A guard door 810 mm wide, one of two on a robot cell, needs a member across its top and another across its bottom. They meet uprights of 30 mm square tube at the door's corners, in one plane, and an 8 mm plastic pane lies on the front faces, held to each member by M6 screws 243 mm either side of the middle. The top one also carries the tongue of a door lock, 661 mm from the hinge edge, which must withstand 2,000 N square to the door. Dry indoor use; 120 a year.

Matching the uprights gives flush faces for the pane, so this is 30 mm square S235 tube with a 3 mm wall. Both ends are sawn at 45°: the welded corners close the tube against crumbs and leave no open ends.

The lock sets the strength. Taking the rail as a beam between the uprights, 2,000 N at 661 mm gives about 240 N m. The worst place is the pane-screw hole 13 mm away, at 648 mm, where the section modulus, with the tube's rounded corners, falls to some 2,020 mm³. That is about 118 MPa, against a yield of 235.

The pane's screws go into M6 rivet nuts in two 9 mm holes, since a 3 mm wall gives only three turns of thread. The holes lie symmetrically, so one piece serves as top or bottom rail. The lock's pad is welded on afterwards, to the top rail only.

The part in CadQuery (millimetres):

```python
"""Wide door rail."""

import cadquery as cq

RIVET_NUT = {5: (7, 12), 6: (9, 14)}  # hole and length; tubes with walls of 3 take their screws in these

DOOR_W = (810, 674)
DOOR_TUBE = 30
DOOR_WALL = 3
RAIL_SCREW = 0.3


def both(size):
    return (-size, size)


def box_tube(w, h, wall, radius, length):
    """Hollow section along z, about its middle."""
    bore = cq.Workplane("XY").box(w - 2 * wall, h - 2 * wall, length)
    return cq.Workplane("XY").box(w, h, length).edges("|Z").fillet(radius).cut(bore)


def door_bar(length, screws):
    """Mitred door tube along z, with its long side at -x and holes for rivet nuts in its -y wall."""
    half = DOOR_TUBE / 2
    part = box_tube(DOOR_TUBE, DOOR_TUBE, DOOR_WALL, DOOR_WALL, length)
    for end in both(1):
        tip = end * length / 2
        mitre = (
            cq.Workplane("XZ")
            .polyline([(-half - 1, tip + end), (half + 1, tip + end), (half + 1, tip - end * (DOOR_TUBE + 1))])
            .close()
            .extrude(DOOR_TUBE, both=True)
        )
        part = part.cut(mitre)
    holes = (
        cq.Workplane("XZ", origin=(0, -half, 0))
        .pushPoints([(0, z) for z in screws])
        .circle(RIVET_NUT[6][0] / 2)
        .extrude(-DOOR_WALL)
    )
    return part.cut(holes)


result = door_bar(DOOR_W[0], both(RAIL_SCREW * DOOR_W[0]))
```
